The deck of a milling fixture (20 a year, in coolant) joins these neighbours, in mm from the centre of its underside: columns with 17.8 spigots and M10 threads at (±60, ±105); four bracket feet, 74 wide, on upright seats at x ±71 and y ±116, with M6 screws at ±25 and 6 mm dowels at ±10, 12 up; and a nest on top with M6 at (±72, ±64) and dowels at (72, -86) and (-72, 86). Below hang a 55.5 suction flange, 8 thick, with four M5 on radius 22.5, M5 stand-offs at ±17 about (-24.5, -53) and (-2.5, 53), air blocks on M4 at (-49.5, ±7) and (49.5, 17 and 31), and clips for tubes and leads on M3 at (-65, -64), (-24.5, -36), (14.5, -36) and (0, 98.5), while pin bushes, 12 across and 28 long, with a top collar 15 across and 4 thick, sit at (-24.5, ±53) and (20, 53). Chips drop at x ±37 and y ±83.5, each lift pulls 362 N, and a 300 N knock lands 191 out from a seat, whose foot ends 8 below its screws.

Everything is located from this plate, so I mill it in one piece from 6061-T6, underside first and then the top, and anodise it. The holes in the four edges are drilled in a jig.

It measures 160 x 250 x 30 mm. The thickness holds the 28 mm bushes whole and leaves room for the edge holes. The bracket seats are recesses 90 mm wide and 9 mm deep, 8 mm wider than a foot on each side.

The knock puts 300 x 191 / 8 / 2 = 3.6 kN on each foot screw, so their threads run 14 mm deep.

The suction flange is sunk 8 mm from below, with seal grooves above it and in the top face. Column and stand-off screws sink into the top so that the nest lies flat. Chutes of 12 x 50 and 64 x 12 mm pass straight through.

CAD program (CadQuery, mm):

```python
"""Carrier."""

import math
import cadquery as cq

PITCH = {3: 0.5, 4: 0.7, 5: 0.8, 6: 1.0, 8: 1.25, 10: 1.5}
CLEARANCE = {3: 3.4, 4: 4.5, 5: 5.5, 6: 6.6, 10: 11}  # ISO 273, medium
HEAD_ROOM = {3: 6, 4: 8, 5: 9.5, 6: 11, 10: 18}  # counterbores for ISO 4762
DRILL_RUN = 3  # pitches of drilled hole under a blind thread
POINT = math.tan(math.radians(31))  # a 118 degree drill point, per mm of radius
LEAD = 0.5
DOWEL_D = 6  # ISO 2338 m6
DOWEL_GRIP = 0.02
REAM_RUN = 1  # a reamed hole goes so much deeper than its pin
PLATE_W = 160
PLATE_L = 250
BASE_T = 25
POST_H = 108
CARRIER_T = 30
CARRIER_Z = BASE_T + POST_H
EDGE = 1  # chamfer round base and carrier
PLATE_R = 10
KEY_CORNER, KEY_R = 8, 5  # one cut corner shows which way round the plates go
RECESS_W, RECESS_MOUTH_R = 90, 4
RECESS_D = 9
RECESS_R = 4.5
POST_X = 60
POST_Y = 105
POST_M = 10
POST_HEAD_DEPTH = 11
SPIGOT_D = 18
SPIGOT_SEAT = 3
POSTS = [(sx * POST_X, sy * POST_Y) for sx in (1, -1) for sy in (-1, 1)]
NEST_M = 6
NEST_THREAD = 14
NEST_SCREW_X, NEST_SCREW_Y, NEST_DOWEL_Y = 72, 64, 86
NEST_DOWEL_IN = 12
NEST_SCREWS = [(sx * NEST_SCREW_X, sy * NEST_SCREW_Y) for sx in (1, -1) for sy in (-1, 1)]
NEST_DOWELS = [(NEST_SCREW_X, -NEST_DOWEL_Y), (-NEST_SCREW_X, NEST_DOWEL_Y)]
BRACKET_Z = CARRIER_Z + 4
FOOT_HOLE_Z, FOOT_SCREW_Y, FOOT_DOWEL_Y = 8, 25, 10
FOOT_M = 6
FOOT_THREAD = 14
FOOT_DOWEL_IN = 12
CYLINDER_X = 58  # front face of the cylinder, from the foot's seat
SEAT_X, SEAT_Y = PLATE_W / 2 - RECESS_D, PLATE_L / 2 - RECESS_D
STATIONS = {"right": (0, SEAT_X), "left": (180, SEAT_X), "front": (-90, SEAT_Y), "rear": (90, SEAT_Y)}
PUSH_OUT = 75
BAR_GAP = 4
BAR_T = 10
PAD_T = 5
ROD_OUT = PUSH_OUT + BAR_GAP
PAD_REACH = ROD_OUT + BAR_T + PAD_T - CYLINDER_X  # pad's face, inward from the foot's seat
PART_L = 2 * (SEAT_Y - PAD_REACH)
PART_RIM = 2
CORE_PLAY = 0.5
CORE_L = PART_L - 2 * (PART_RIM + CORE_PLAY)
CHUTE_W, CHUTE_R, SIDE_CHUTE_X, SIDE_CHUTE_L, END_CHUTE_L = 12, 4.5, 37, 50, 64
CHUTES = [(CHUTE_W, SIDE_CHUTE_L, [(s * SIDE_CHUTE_X, 0) for s in (-1, 1)]), (END_CHUTE_L, CHUTE_W, [(0, s * (CORE_L + CHUTE_W) / 2) for s in (-1, 1)])]
LIFT_BOLT = 17
FRONT_LIFT_X, REAR_LIFT_X = -24.5, -2.5
LIFT_Y = 53
LIFTS = [(FRONT_LIFT_X, -LIFT_Y), (REAR_LIFT_X, LIFT_Y)]
STANDOFF_M = 5
STANDOFF_HEAD_DEPTH = 6
LIFT_BOLTS = [(sx * LIFT_BOLT, sy * LIFT_BOLT) for sx in (-1, 1) for sy in (-1, 1)]
STANDOFFS = [(x + dx, y + dy) for x, y in LIFTS for dx, dy in LIFT_BOLTS]
THIN_PIN_X = 20
PINS = [(FRONT_LIFT_X, -LIFT_Y), (FRONT_LIFT_X, LIFT_Y), (THIN_PIN_X, LIFT_Y)]
BUSH_D = 12
BUSH_FLANGE_T = 4
BUSH_ROOM_D = 15.5
ELBOW_BORE = 25
FLANGE_D = 56
FLANGE_T = 8
FLANGE_BOLT_R = 22.5
FLANGE_M = 5
FLANGE_HEAD_DEPTH = 9.5
FLANGE_BOLTS = [(FLANGE_BOLT_R * math.cos(math.radians(a)), FLANGE_BOLT_R * math.sin(math.radians(a))) for a in range(45, 360, 90)]
SEAL_BORE = 28
SEAL_GROOVE_W = 2.8
SEAL_GROOVE_DEPTH = 1.5
MANIFOLD_X = 63
DATUM_MANIFOLD_Y = 24
MANIFOLD_M = 4
MANIFOLD_THREAD = 12
MANIFOLD_FEET = [(13.5, s * 7) for s in (-1, 1)]
MANIFOLD_BOLTS = [*[(x - MANIFOLD_X, y) for x, y in MANIFOLD_FEET],
                  *[(MANIFOLD_X - x, DATUM_MANIFOLD_Y + y) for x, y in MANIFOLD_FEET]]  # lifts, datum pushers
CLIP_REACH = 7.5
CLIP_M = 3
CLIP_THREAD = 7
LEFT_LANE, MIDDLE_LANE, REAR_LANE = -72.5, -28.5, 106  # under the carrier: x of the front pusher's tubes; y of the left and the rear one's leads
DECK_CLIPS = [(LEFT_LANE, -64, 0), (FRONT_LIFT_X, MIDDLE_LANE, -90), (REAR_LIFT_X + LIFT_BOLT, MIDDLE_LANE, -90), (0, REAR_LANE, -90)]  # x, y, way of the tab
DECK_CLIP_HOLES = [(x + CLIP_REACH * math.cos(math.radians(angle)), y + CLIP_REACH * math.sin(math.radians(angle))) for x, y, angle in DECK_CLIPS]


def turned(corners, angle):
    c, s = round(math.cos(math.radians(angle))), round(math.sin(math.radians(angle)))
    return [(x * c - y * s, x * s + y * c, r) for x, y, r in corners]


def notch(edge, floor, width, mouth_r, floor_r):
    """A notch in an edge that faces +x."""
    return [(edge, -width / 2, mouth_r), (floor, -width / 2, floor_r), (floor, width / 2, floor_r), (edge, width / 2, mouth_r)]


def plate_outline(radius, side_notch, end_notch):
    x, y = PLATE_W / 2, PLATE_L / 2
    return [(x, -y, radius), *side_notch, (x, y - KEY_CORNER, KEY_R), (x - KEY_CORNER, y, KEY_R), *turned(end_notch, 90),
            (-x, y, radius), *turned(side_notch, 180), (-x, -y, radius), *turned(end_notch, 270)]


CARRIER_RECESSES = [notch(edge, edge - RECESS_D, RECESS_W, RECESS_MOUTH_R, RECESS_R) for edge in (PLATE_W / 2, PLATE_L / 2)]
CARRIER_OUTLINE = plate_outline(PLATE_R, *CARRIER_RECESSES)


def at_corners(radius):
    """Picks the upright edges that get this radius."""
    corners = [(x, y) for x, y, r in CARRIER_OUTLINE if r == radius]
    return lambda edge: any(math.hypot(edge.Center().x - x, edge.Center().y - y) < 1e-3 for x, y in corners)


def into(point, way):
    """The place of a hole that is drilled at point, along way."""
    return cq.Location(cq.Plane(origin=point, normal=-cq.Vector(*way)))


def from_top(places, z):
    return [into((x, y, z), (0, 0, -1)) for x, y in places]


def from_below(places, z=0):
    return [into((x, y, z), (0, 0, 1)) for x, y in places]


def spun(profile):
    """A turned body from its half section, as (radius, z)."""
    return cq.Workplane("XZ").polyline(profile).close().revolve(360, (0, 0, 0), (0, 1, 0)).val()


def seat(d, depth):
    return spun([(0, 0), (d / 2 + LEAD, 0), (d / 2, -LEAD), (d / 2, -depth), (0, -depth)])


def core(m):
    return round(m - PITCH[m], 1)


def tapped(m, thread):
    depth = thread + DRILL_RUN * PITCH[m]
    return spun([(0, 0), (m / 2, 0), (m / 2, -thread), (core(m) / 2, -thread), (core(m) / 2, -depth), (0, -depth - core(m) / 2 * POINT)])


def reamed(d, depth):
    depth += REAM_RUN
    return spun([(0, 0), (d / 2 + LEAD, 0), (d / 2, -LEAD), (d / 2, -depth), (0, -depth - d / 2 * POINT)])


def seal_groove(bore):
    inner, outer = bore / 2, bore / 2 + SEAL_GROOVE_W
    return spun([(inner, -SEAL_GROOVE_DEPTH), (outer, -SEAL_GROOVE_DEPTH), (outer, 0), (inner, 0)])


def sunk(tool, places):
    """Copies of a tool at all its places, to be cut away."""
    return cq.Workplane().newObject([tool.moved(place) for place in places])


def foot_holes(y):
    """Places of a pair of holes in each of the carrier's four seats."""
    z = BRACKET_Z - CARRIER_Z + FOOT_HOLE_Z
    return [into(turned([(reach, s * y, z)], angle)[0], turned([(-1, 0, 0)], angle)[0])
            for angle, reach in STATIONS.values() for s in (-1, 1)]


plate = cq.Workplane().polyline([(x, y) for x, y, _ in CARRIER_OUTLINE]).close().extrude(CARRIER_T)
for radius in (PLATE_R, KEY_R, RECESS_MOUTH_R, RECESS_R):
    plate = plate.edges("|Z").filter(at_corners(radius)).fillet(radius)
plate = plate.faces("|Z").edges().chamfer(EDGE)

for width, length, places in CHUTES:
    plate = plate.cut(cq.Workplane().pushPoints(places).rect(width, length).extrude(CARRIER_T).edges("|Z").fillet(CHUTE_R))

top = cq.Workplane("XY", origin=(0, 0, CARRIER_T))
plate = (
    plate.copyWorkplane(top).pushPoints([(0, 0)]).hole(ELBOW_BORE)
    .cut(sunk(seat(SPIGOT_D, SPIGOT_SEAT), from_below(POSTS)))
    .copyWorkplane(top).pushPoints(POSTS).cboreHole(CLEARANCE[POST_M], HEAD_ROOM[POST_M], POST_HEAD_DEPTH)
    .cut(sunk(seat(FLANGE_D, FLANGE_T), from_below([(0, 0)])))
    .cut(sunk(seal_groove(SEAL_BORE), from_top([(0, 0)], CARRIER_T) + from_below([(0, 0)], FLANGE_T)))
    .copyWorkplane(top).pushPoints(FLANGE_BOLTS).cboreHole(CLEARANCE[FLANGE_M], HEAD_ROOM[FLANGE_M], FLANGE_HEAD_DEPTH)
    .copyWorkplane(top).pushPoints(STANDOFFS).cboreHole(CLEARANCE[STANDOFF_M], HEAD_ROOM[STANDOFF_M], STANDOFF_HEAD_DEPTH)
    .copyWorkplane(top).pushPoints(PINS).cboreHole(BUSH_D, BUSH_ROOM_D, BUSH_FLANGE_T)
    .cut(sunk(seat(BUSH_D, 2 * LEAD), from_top(PINS, CARRIER_T - BUSH_FLANGE_T)))
    .cut(sunk(tapped(NEST_M, NEST_THREAD), from_top(NEST_SCREWS, CARRIER_T)))
    .cut(sunk(reamed(DOWEL_D - DOWEL_GRIP, NEST_DOWEL_IN), from_top(NEST_DOWELS, CARRIER_T)))
    .cut(sunk(tapped(MANIFOLD_M, MANIFOLD_THREAD), from_below(MANIFOLD_BOLTS)))
    .cut(sunk(tapped(CLIP_M, CLIP_THREAD), from_below(DECK_CLIP_HOLES)))
    .cut(sunk(tapped(FOOT_M, FOOT_THREAD), foot_holes(FOOT_SCREW_Y)))
    .cut(sunk(reamed(DOWEL_D - DOWEL_GRIP, FOOT_DOWEL_IN), foot_holes(FOOT_DOWEL_Y)))
)

result = plate
```
